- Carries a customer's finger on a pneumatic gripper and slides 10 mm inward to close.
- Datum: middle of the inner end's lower edge, jaw open; x outward, z up.
- Guide: aluminium channel 18.4 wide; three grooves a side, 25.5 across, at z 2.3, 8.8 and 15.3, flanks 15°, 1.9 high at the bottom. It ends at x 47.2; its floor is 0.2 below the datum.
- Drive: hook 14 wide and 9.5 high on a 7 web. Its faces lie 34° from upright, at x −1.8 and 4.2 at z 21.1, and run outward going down. A core ends at x −7.3. The hook descends 14.8. Two tongues on the core's sides, with 0.7 radii at their roots, then stand 0.3 from the jaw's inner end, up to z 6.3.
- A fixed cover above z 21.4 reaches x 13.7 when closed.
- Finger: face at z 23.3, two M6 screws 20 apart, 10 mm sleeves 3 deep.
- Switch cam: 8 mm square, on an M4 spindle at z 5.2, set between x 31.9 and 44.9. The spindle's inner end is at x 18.9; an M3 screw from below enters its groove at x 22.7.
- Loads: 580 N at 160 mm above the finger face; 2 kN upward.
- 8,000 a year.

The fingertip load puts 101 N m on the guide, so the jaw uses nearly all the room: 47 long, with three full-length ribs a side. Pressure at the ends is then about 17 MPa.

It slides on ribs and slopes, so it is 16MnCr5: milled, ribs straddle broached, case hardened below the finger pad, then ground. Each flank has 0.045 of play before the housing is anodised. Pockets 0.8 deep between the ribs hold grease.

The sloping T-slot is 14.4 wide with an 8.4 throat, and leaves 0.04 along the travel at each driving face. Two lips remain for the hook to pull on.

The inner 15 is stepped down to z 20.8, which passes 0.6 under the fixed cover. The pad beyond is 32 long and holds both finger screws, with sleeve seats round their threads.

An 8.2 square slot, open below and at the outer end, guides the cam and stops it turning. The spindle's hole runs on inward, and a cross thread takes the screw that retains it.

The part in CadQuery (millimetres):

```python
"""Base jaw. Origin: middle of the lower edge of the inner end.

Constants ending in _Z are heights above the gripper's base. JAW_X, CORE_X, HOOK_IN, HOOK_OUT and HOOK_TIP are measured from the gripper's middle.
"""

import math
import cadquery as cq

SIDES = (1, -1)
ON_FLOOR = (True, True, False)
PITCH = {2: 0.4, 2.5: 0.45, 3: 0.5, 4: 0.7, 5: 0.8, 6: 1}
LEAD_IN = 0.3
DRILL_POINT = 140
SEAT_D, SEAT_DEPTH = 10, 3
GROOVE_SPAN = 25.5
RIB_Z, RIB_PITCH, RIB_COUNT, RIB_SPAN, RIB_TIP, FLANK_ANGLE = 34, 6.5, 3, GROOVE_SPAN - 0.1, 1.9, 15
FLANK_PLAY = 0.045  # 0.03 a flank is left after the housing is anodised, so any jaw fits any housing
RIB_R, RIB_LEAD = 0.5, 0.4  # radius at roots and crests, lead-in at both ends of each rib
RIB_LEVELS = [RIB_Z + k * RIB_PITCH for k in range(RIB_COUNT)]
JAW_X, JAW_Z, JAW_LENGTH, JAW_WIDTH = 12.8, 31.7, 47, 18
JAW_STEP_Z, PAD_Z, PAD_LENGTH = 52.5, 55, 32
JAW_HEIGHT = PAD_Z - JAW_Z
FINGER_PITCH = 20
FINGER_THREAD = 6
FINGER_DEPTH = 11.5
FINGER_HOLE_DEPTH = 13
FINGER_HOLES = [JAW_LENGTH - PAD_LENGTH / 2 - s * FINGER_PITCH / 2 for s in SIDES]
GREASE_PLACES, GREASE_D, GREASE_DEPTH, GREASE_WIDTH = (22, 37), 32, 0.8, 2  # ramped grease pockets
GREASE_LEVELS = [z + RIB_PITCH / 2 - JAW_Z for z in RIB_LEVELS[:-1]]
LIP_Z, LIP_STEP = 49.4, 0.6  # a step blunts the lips at the mouth of the T-slot
MOUTH_BEVEL, MOUTH_HEIGHT = 0.6, 8  # bevels in the inner end clear the roots of the wedge's tongues at full closure
CAM_SIZE = 8
CAM_PLAY = 0.1
CAM_AXIS = 5.2
CAM_SLOT, CAM_SLOT_X, CAM_SLOT_R = CAM_SIZE + 2 * CAM_PLAY, 26.5, 2.5
SPINDLE_D = 4
SPINDLE_X = 18.9
SPINDLE_HOLE, SPINDLE_HOLE_DEPTH = SPINDLE_D + 0.1, 28.5
NECK_AT = 3.8
BRAKE_X = SPINDLE_X + NECK_AT
BRAKE_THREAD = 3
BRAKE_DEPTH = 4.6
WEDGE_ANGLE = 34
WEDGE_RATIO = math.tan(math.radians(WEDGE_ANGLE))
WEDGE_Z = 52.8
CORE_X, HOOK_IN, HOOK_OUT, HOOK_TIP = 5.5, 11, 17, 22
HOOK_PLAY, CORE_PLAY, SLOT_WIDTH, THROAT_WIDTH = 0.04, 0.4, 14.4, 8.4


def tap_drill(thread):
    return round(thread - PITCH[thread], 2)


def drill_depth(thread, depth):
    """A blind thread is drilled two pitches deeper."""
    return depth + 2 * PITCH[thread]


def point_length(d, angle=DRILL_POINT):
    return d / 2 / math.tan(math.radians(angle / 2))


def slope_x(x, depth):
    """Where a wedge face that starts at x on the wedge's top lies at this depth."""
    return x + depth * WEDGE_RATIO


def guide_outline(body, span, play, bottom, top):
    """The toothed section as (y, z), with each flank set back by play."""
    flank = math.radians(FLANK_ANGLE)
    root, tip = (RIB_TIP / 2 + (RIB_SPAN - w) / 2 * math.tan(flank) - play / math.cos(flank) for w in (body, span))
    half = [(body / 2, bottom)]
    for z in RIB_LEVELS:
        half += [(body / 2, z - root), (span / 2, z - tip), (span / 2, z + tip), (body / 2, z + root)]
    half.append((body / 2, top))
    return half + [(-y, z) for y, z in reversed(half)]


def turned(outline):
    """A solid of revolution about Z from (r, z) points."""
    return cq.Workplane("XZ").polyline(outline).close().revolve(360, (0, 0, 0), (0, 1, 0))


def drilled(d, depth, angle=DRILL_POINT):
    return turned([(0, 0), (0, -depth - point_length(d, angle)), (d / 2, -depth), (d / 2, 0)])


def tapped(thread, depth, hole_depth=None):
    core, end = tap_drill(thread), hole_depth or drill_depth(thread, depth)
    return turned([(0, 0), (0, -end - point_length(core)), (core / 2, -end), (core / 2, -depth), (thread / 2, -depth), (thread / 2, 0)])


def seat(d, depth):
    """A flat-bottomed seat with a lead-in."""
    return turned([(0, 0), (0, -depth), (d / 2, -depth), (d / 2, -LEAD_IN), (d / 2 + LEAD_IN, 0)])


# Toothed bar; the corners at its top and bottom and the lowest roots stay sharp
jaw = (
    cq.Workplane("YZ")
    .polyline([(y, z - JAW_Z) for y, z in guide_outline(JAW_WIDTH, RIB_SPAN, FLANK_PLAY, JAW_Z, PAD_Z)])
    .close()
    .extrude(JAW_LENGTH)
    .edges("|X")
    .filter(lambda e: 1 < e.Center().z < JAW_HEIGHT - 1)
    .fillet(RIB_R)
)
jaw = jaw.faces("<X or >X").edges().filter(lambda e: abs(e.Center().y) > 1).chamfer(RIB_LEAD)

for length, z in ((LIP_STEP, LIP_Z), (JAW_LENGTH - PAD_LENGTH, JAW_STEP_Z)):
    jaw = jaw.cut(cq.Workplane(origin=(0, 0, z - JAW_Z)).box(2 * length, RIB_SPAN, JAW_HEIGHT, centered=ON_FLOOR))
jaw = jaw.faces(">Z").edges().chamfer(LEAD_IN)

# Sloping T-slot: room for the wedge's core, throat for its web, slot for its hook
# Its corners are as square as the T-slot cutter
back = HOOK_OUT + HOOK_PLAY
for inner, outer, width in ((-HOOK_TIP, CORE_X + CORE_PLAY, SLOT_WIDTH), (0, back, THROAT_WIDTH), (HOOK_IN - HOOK_PLAY, back, SLOT_WIDTH)):
    corners = ((inner, 0), (outer, 0), (outer, JAW_HEIGHT), (inner, JAW_HEIGHT))
    jaw = jaw.cut(
        cq.Workplane("XZ")
        .polyline([(slope_x(x, WEDGE_Z - JAW_Z - z) - JAW_X, z) for x, z in corners])
        .close()
        .extrude(width / 2, both=True)
    )

# Bevels at the mouth of the core's room
jaw = jaw.cut(
    cq.Workplane()
    .pushPoints([(0, side * (SLOT_WIDTH / 2 - MOUTH_BEVEL)) for side in SIDES])
    .polygon(4, 4 * MOUTH_BEVEL)
    .extrude(MOUTH_HEIGHT)
)

# Finger face: M6 with 10 H7 sleeve seats
for x in FINGER_HOLES:
    jaw = jaw.cut(tapped(FINGER_THREAD, FINGER_DEPTH, FINGER_HOLE_DEPTH).translate((x, 0, JAW_HEIGHT)))
    jaw = jaw.cut(seat(SEAT_D, SEAT_DEPTH).translate((x, 0, JAW_HEIGHT)))

# Grease pockets between the ribs
pocket = cq.Workplane().cylinder(GREASE_WIDTH, GREASE_D / 2)
for x in GREASE_PLACES:
    for z in GREASE_LEVELS:
        for side in SIDES:
            jaw = jaw.cut(pocket.translate((x, side * (JAW_WIDTH / 2 + GREASE_D / 2 - GREASE_DEPTH), z)))

# Slot for the switch cam, bearing of its spindle, thread for the cam screw
jaw = jaw.cut(
    cq.Workplane(origin=(JAW_LENGTH, 0, 0))
    .box(2 * (JAW_LENGTH - CAM_SLOT_X), CAM_SLOT, CAM_SLOT, centered=ON_FLOOR)
    .edges("|Z")
    .fillet(CAM_SLOT_R)
)
jaw = jaw.cut(drilled(SPINDLE_HOLE, SPINDLE_HOLE_DEPTH).rotate((0, 0, 0), (0, 1, 0), 90).translate((JAW_LENGTH, 0, CAM_AXIS)))
jaw = jaw.cut(tapped(BRAKE_THREAD, BRAKE_DEPTH).rotate((0, 0, 0), (1, 0, 0), 180).translate((BRAKE_X, 0, 0)))

result = jaw
```
